A servo motor stands upright in a well on a robot's turret and sticks out of it. It needs a cover that keeps out dust and hose water; 1,000 a year.

Datum: the well's flat rim, on the motor's axis. The opening runs from x −70 to 70 and from y −86 to 70, with 28 mm corners. M5 threads wait at (±70, 70) and (±70, −86). A gasket stands 0.8 mm high when squeezed.

The motor is 130 mm square, its corners cut to 167 mm across, up to height 99. Its end cap, 76 mm along x and 48 mm along y, reaches height 127. The leads leave toward −y.

The motor warms the air inside, so a breather with an M12 thread must sit in the top. It reaches 10 mm inward from the outer surface. People will lean on the cover.

The shape is a deep box over a motor. I cast it in aluminium in a steel mould, which 1,000 a year pays for. It sheds heat and takes a knock. Only the rim is faced.

The hood follows the opening with a 4 mm wall and leans in by 1.5° inside and out, so that it leaves the mould. At the motor's shoulder, 99 mm up, the inside is still 67.4 mm from the axis, 2.4 mm clear of the motor's flats. With the opening's 28 mm corners the hood would come within 0.1 mm of the motor's cut corners, which is too little: the 5.5 mm screw holes alone let the cover shift by 0.25 mm, and a cast wall varies by more. So the hood's upright corners are 24 mm inside and 28 mm outside, measured at the rim. That leaves 1.3 mm at the motor and 1.9 mm beside the screw heads, and this fit must be checked on the first casting. The top is 136 mm high outside and 132 mm inside, 5 mm above the end cap. Its outer edge is rounded to 14 mm.

A flange of 156 × 172 mm, 6.2 mm thick, carries the screws. The hood's round corners leave room for their heads inside that rectangle.

The breather's 12.5 mm hole is at (−46, 11), beside the end cap. Its thread ends at height 126, so above the cap it would touch.

CAD program (FreeCAD, mm):

```python
"""Motor 1 cover."""

import math
import FreeCAD as App
import Part
from FreeCAD import Vector

Z = Vector(0, 0, 1)


def polar(r, angle):
    return r * math.cos(math.radians(angle)), r * math.sin(math.radians(angle))


def corners(x0, x1, y0, y1, r):
    return [(x1 - r, y0 + r, r), (x1 - r, y1 - r, r), (x0 + r, y1 - r, r), (x0 + r, y0 + r, r)]


def grown(circles, by):
    return [(x, y, r + by) for x, y, r in circles]


CLEARANCE = {3: 3.4, 4: 4.5, 5: 5.5, 6: 6.6, 8: 9, 10: 11, 12: 13.5, 16: 18}
COVER_STOCK = 2
DRAFT = 2
COVER_WALL = 4
COVER_GRIP = 7
GASKET_GAP = 0.8

UNION_D = 12
HOOD_1, WELL_FLANGE = corners(-70, 70, -86, 70, 24), corners(-78, 78, -94, 78, 8)  # the hood's corners are tighter than the well's 28, to clear the motor's
HOOD_1_H, HOOD_1_EDGE = 136, 14
VENT_AT = Vector(-46, 11, HOOD_1_H)
WELL_BOLTS = [Vector(x, y, 0) for x, y, _ in WELL_FLANGE]
WELL_BOLT_SIZE = 5


def hull(circles, z=0.0):
    """The outline round the four corner circles, listed anticlockwise from the low right: arcs and tangents."""

    def on(k, angle):
        x, y, r = circles[k % 4]
        return Vector(x, y, z) + Vector(*polar(r, angle), 0)

    edges = []
    for k, (x, y, r) in enumerate(circles):
        end = 90 * k
        edges += [Part.makeCircle(r, Vector(x, y, z), Z, end - 90, end), Part.makeLine(on(k, end), on(k + 1, end))]
    return Part.Wire(edges)


def tapered(circles, z, height, taper):
    """A block on the outline that narrows upwards by the taper angle."""
    inset = height * math.tan(math.radians(taper))
    return Part.makeLoft([hull(circles, z), hull(grown(circles, -inset), z + height)], True, True)


def round_top(shape, top, radius):
    return shape.makeFillet(radius, [e for e in shape.Edges if e.CenterOfMass.z > top - 0.01])


def motor_1_cover_shapes():
    low = GASKET_GAP - COVER_STOCK
    hood = tapered(grown(HOOD_1, COVER_WALL), low, HOOD_1_H - low, 1.5)
    hood = round_top(hood, HOOD_1_H, HOOD_1_EDGE)
    flange = tapered(WELL_FLANGE, low, COVER_GRIP - low, DRAFT)
    outside = hood.fuse(flange).removeSplitter()

    room = tapered(HOOD_1, -COVER_STOCK, HOOD_1_H - COVER_WALL + COVER_STOCK, 1.5)
    room = round_top(room, HOOD_1_H - COVER_WALL, HOOD_1_EDGE - COVER_WALL)
    return outside, room


def finished_cover(shapes, bolts):
    """Hollows the cover, faces its rim and drills it."""
    cover = shapes[0].cut(shapes[1])
    cover = cover.cut(Part.makeBox(200, 200, 10 + GASKET_GAP, Vector(-100, -100, -10)))
    for p in bolts:
        cover = cover.cut(Part.makeCylinder(CLEARANCE[WELL_BOLT_SIZE] / 2, COVER_GRIP + 2, p - Z, Z))
    return cover


cover = finished_cover(motor_1_cover_shapes(), WELL_BOLTS)
cover = cover.cut(Part.makeCylinder(UNION_D / 2 + 0.25, 2 * COVER_WALL, VENT_AT, -Z))

result = cover.removeSplitter()
Part.show(result)
```
